Each landing leg of a 48.6 kg drone hangs from a flat hub plate, and this part joins the two. Datum: the point where the leg's axis meets the plate's underside.

The leg is a tube, 20 mm outside and 17 mm inside, that leans 15° outward from upright. Its upper end stops 12 mm from the datum along its axis. Four M4 screws come down through the plate at 13.5 mm inboard and 14.5 mm outboard of the leg's axis, 10.5 mm to each side. They reach 8 mm below the plate.

The ground pushes up 174 mm outboard of the datum. A landing at twice the weight gives 240 N there, or 42 N m at the plate. A broken leg must be replaceable in the field without disturbing the plate. Expect rain and grit. Quantity: 800 a year.

The 15° lean and the 42 N m decide this shape. I mill it from 6061 along the leg's axis and cut the top face at 15°, so the bore is straight and the plate sees a flat seat.

The flange is 30 mm wide and reaches beyond all four screws. Their rows are 28 mm apart, so the moment pulls one pair with about 42/0.028 = 1.5 kN, 750 N a screw. The M4 threads stand square to the plate. The inboard pair, which a landing pulls, is 9.6 mm deep, more than the screws reach. The flange is thinner outboard, so that pair runs out through its underside after about 7.5 mm: the screws still have nearly two diameters of thread, and their tips stand about 0.5 mm out.

The leg enters a 20.1 mm bore for 36 mm and stops on a step, where the hole narrows to 17 mm. The wall round it is about 2.5 mm. A 1.5 mm saw slit and one M3 pinch screw in a lug close the mouth on the tube. Loosening that screw frees the leg.

CAD program (FreeCAD, mm):

```python
"""Leg socket. Along the leg, from where its axis meets the plate."""

import math
import FreeCAD as App
import Part
from FreeCAD import Vector

CLEAR, HEAD_ROOM = {2.5: 2.9, 3: 3.4, 4: 4.5, 5: 5.5}, 6  # clearance holes, and the counterbore of M3
PITCH = {2.5: 0.45, 3: 0.5, 4: 0.7, 5: 0.8, 6: 1, 8: 1.25}
LEAD_IN = 0.5
CLAMP_PLAY = 0.1
SLIT_W = 1.5
LEG_D = 20
GEAR_WALL = 1.5
LEG_LEAN = 15
FITTING_R = 12.5
LEG_STOP = 12
GEAR_LUG_X = 21
GEAR_LUG_W = 10
GEAR_LUG_H = 10
GEAR_PINCH_X = 16.5
LEG_SOCKET_L, LEG_FLANGE, LEG_FLANGE_Z = 48, (-19, 23, 30), -11
LEG_SCREWS, LEG_TAP = [(x, y) for x in (-13.5, 14.5) for y in (-10.5, 10.5)], 9.6
GEAR_SLIT = (40, 27, 38)  # saw, its middle off the leg's axis and along it
DOWN = Vector(0, 0, -1)


def drill(part, points, way, d, depth):
    """Holes in the part, from faces that look that way."""
    for p in points:
        part = part.cut(Part.makeCylinder(d / 2, depth, p, way * -1))
    return part


def tap(part, points, way, d, depth):
    """Blind tapped holes: the core runs three pitches deeper than the thread."""
    part = drill(part, points, way, d, depth)
    return drill(part, points, way, d - PITCH[d], depth + 3 * PITCH[d])


def lead_in(part, point, way, d, size=LEAD_IN):
    return part.cut(Part.makeCone(d / 2 + size, d / 2 - size, 2 * size, point, way * -1))


def fitting_section():
    """A round with a lug towards +x, the corners between them filleted."""
    radius, side = 4.5, GEAR_LUG_W / 2
    y = side + radius
    x = math.sqrt((FITTING_R + radius) ** 2 - y ** 2)
    centre = Vector(x, y, 0)
    outward = centre * (1 / (FITTING_R + radius))
    on_round = outward * FITTING_R
    middle = centre + (Vector(0, -1, 0) - outward).normalize() * radius
    on_lug = Vector(x, side, 0)
    corner = Vector(GEAR_LUG_X, side, 0)

    def across(p):
        return Vector(p.x, -p.y, p.z)

    edges = [
        Part.Arc(on_round, Vector(-FITTING_R, 0, 0), across(on_round)).toShape(),
        Part.Arc(across(on_round), across(middle), across(on_lug)).toShape(),
        Part.makeLine(across(on_lug), across(corner)),
        Part.makeLine(across(corner), corner),
        Part.makeLine(corner, on_lug),
        Part.Arc(on_lug, middle, on_round).toShape(),
    ]
    return Part.Face(Part.Wire(edges))


def leg_clamp(part, mouth, way):
    """The bore, slit and pinch screw's hole at a fitting's mouth, which looks up (1) or down (-1)."""
    saw, x, z = GEAR_SLIT
    end, axis = Vector(0, 0, way * mouth), Vector(0, 0, way)
    part = drill(part, [end], axis, LEG_D + CLAMP_PLAY, mouth - LEG_STOP)
    part = lead_in(part, end, axis, LEG_D + CLAMP_PLAY)

    y = -SLIT_W / 2
    a = Vector(x - saw / 2, y, way * z)
    b = Vector(x + saw / 2, y, way * z)
    c = Vector(x + saw / 2, y, way * (z + 2 * saw))
    d = Vector(x - saw / 2, y, way * (z + 2 * saw))
    slit = Part.Wire([
        Part.Arc(a, Vector(x, y, way * (z - saw / 2)), b).toShape(),
        Part.makeLine(b, c),
        Part.makeLine(c, d),
        Part.makeLine(d, a),
    ])
    part = part.cut(Part.Face(slit).extrude(Vector(0, SLIT_W, 0)))

    pinch = [Vector(GEAR_PINCH_X, GEAR_LUG_W / 2, way * (mouth - GEAR_LUG_H / 2))]
    part = drill(part, pinch, Vector(0, 1, 0), 3, 2 * GEAR_LUG_W)
    part = drill(part, pinch, Vector(0, 1, 0), CLEAR[3], GEAR_LUG_W / 2)
    return drill(part, pinch, Vector(0, -1, 0), HEAD_ROOM, FITTING_R)


inner, outer, width = LEG_FLANGE
plate = App.Rotation(Vector(0, 1, 0), LEG_LEAN)

socket = fitting_section().extrude(Vector(0, 0, LEG_SOCKET_L + LEG_FLANGE_Z))
socket.translate(Vector(0, 0, -LEG_SOCKET_L))
flange = Part.makeBox(outer - inner, width, -2 * LEG_FLANGE_Z, Vector(inner, -width / 2, LEG_FLANGE_Z))
flange = flange.makeFillet(4, [e for e in flange.Edges if e.BoundBox.ZLength > 1])
socket = socket.fuse(flange).removeSplitter()

above = Part.makeBox(100, 100, 50, Vector(-50, -50, 0))
above.Placement = App.Placement(Vector(0, 0, 0), plate).multiply(above.Placement)
socket = socket.cut(above)

socket = leg_clamp(socket, LEG_SOCKET_L, -1)
socket = drill(socket, [Vector(0, 0, -LEG_STOP)], DOWN, LEG_D - 2 * GEAR_WALL, 2 * LEG_STOP)
screws = [plate.multVec(Vector(x, y, 0)) for x, y in LEG_SCREWS]
socket = tap(socket, screws, plate.multVec(Vector(0, 0, 1)), 4, LEG_TAP)

result = socket.removeSplitter()
Part.show(result)
```
